A compression spring passes the push of an actuator to a mower's clutch arm, and this part sits between the spring and the arm. The spring has 32 mm outside diameter, 3.5 mm wire and 13 working coils; it is 75 mm long when fitted. An M12 screw runs through its middle. The push goes onto a flat, 20 mm wide, on a cross pin held between two plates that stand 22 mm apart. Measured from the flat, the plates' edges reach 12 mm toward the spring at the pin, and up to 14.7 mm beside it when the arm swings to its end. The spring may shorten by 10 mm at most; then the push must pass solidly from the washer at its far end. 300 a year.

Three jobs lie in line here: reach the pin between the plates, support the spring, and stop it before its coils close. One turned piece does all three, in free-cutting steel with a zinc coat.

- The nose is 18 mm in diameter, which leaves 2 mm to each plate. At 15 mm long, it keeps the flange clear of the plates' edges, by 3 mm at the pin and by 0.3 mm at the end of the arm's swing.
- The flange is 32 mm in diameter, like the spring, and 3 mm thick.
- The sleeve is 23 mm in diameter inside coils of 25 mm bore, and guides the spring so that it can't buckle. It is 65 mm long, so it meets the washer after exactly 10 mm. With two closed end coils, the spring would be solid only at about 15 × 3.5 = 53 mm.

A 12.5 mm bore runs right through and lets the M12 screw slide.

The part in build123d (millimetres):

```python
"""Spring seat. The spring bears at z = 0; the sleeve guides it, and meets the washer before the coils close."""

import math
from build123d import *

SPRING_TRAVEL = (-20, 10)
SPRING_D = 32
SPRING_WIRE = 3.5
SPRING_FITTED = 75
SEAT_NOSE, SEAT_NOSE_D, SEAT_FLANGE, SEAT_BORE = 15, 18, 3, 12.5


def face_of(edges):
    face = Face(Wire(edges))
    return face if face.normal_at().Z > 0 else -face


def outline(corners):
    """A polygon; a corner (x, y, r) is rounded."""
    points, ends, edges = [Vector(*c[:2]) for c in corners], [], []
    for k, corner in enumerate(corners):
        here = points[k]
        back, on = (points[k - 1] - here).normalized(), (points[(k + 1) % len(points)] - here).normalized()
        half, r = math.radians(back.get_angle(on)) / 2, corner[2] if len(corner) > 2 else 0
        run = r / math.tan(half)
        ends.append((here + back * run, here + (back + on).normalized() * (r / math.sin(half) - r) if r else None, here + on * run))
    for (start, middle, end), following in zip(ends, ends[1:] + ends[:1]):
        if middle is not None:
            edges.append(Edge.make_three_point_arc(start, middle, end))
        if (following[0] - end).length > 1e-6:
            edges.append(Edge.make_line(end, following[0]))
    return face_of(edges)


def lathe(profile):
    """The half section of a round piece, from points (radius, z)."""
    return Plane.XZ * outline(profile)


bore, guide, end, nose = SEAT_BORE / 2, SPRING_D / 2 - SPRING_WIRE - 1, SPRING_TRAVEL[1] - SPRING_FITTED, SEAT_FLANGE + SEAT_NOSE
with BuildPart() as part:
    revolve(lathe([(bore, end), (guide - 1, end), (guide, end + 1), (guide, 0), (SPRING_D / 2, 0), (SPRING_D / 2, SEAT_FLANGE), (SEAT_NOSE_D / 2, SEAT_FLANGE), (SEAT_NOSE_D / 2, nose), (bore, nose)]), Axis.Z)

result = part.part
```
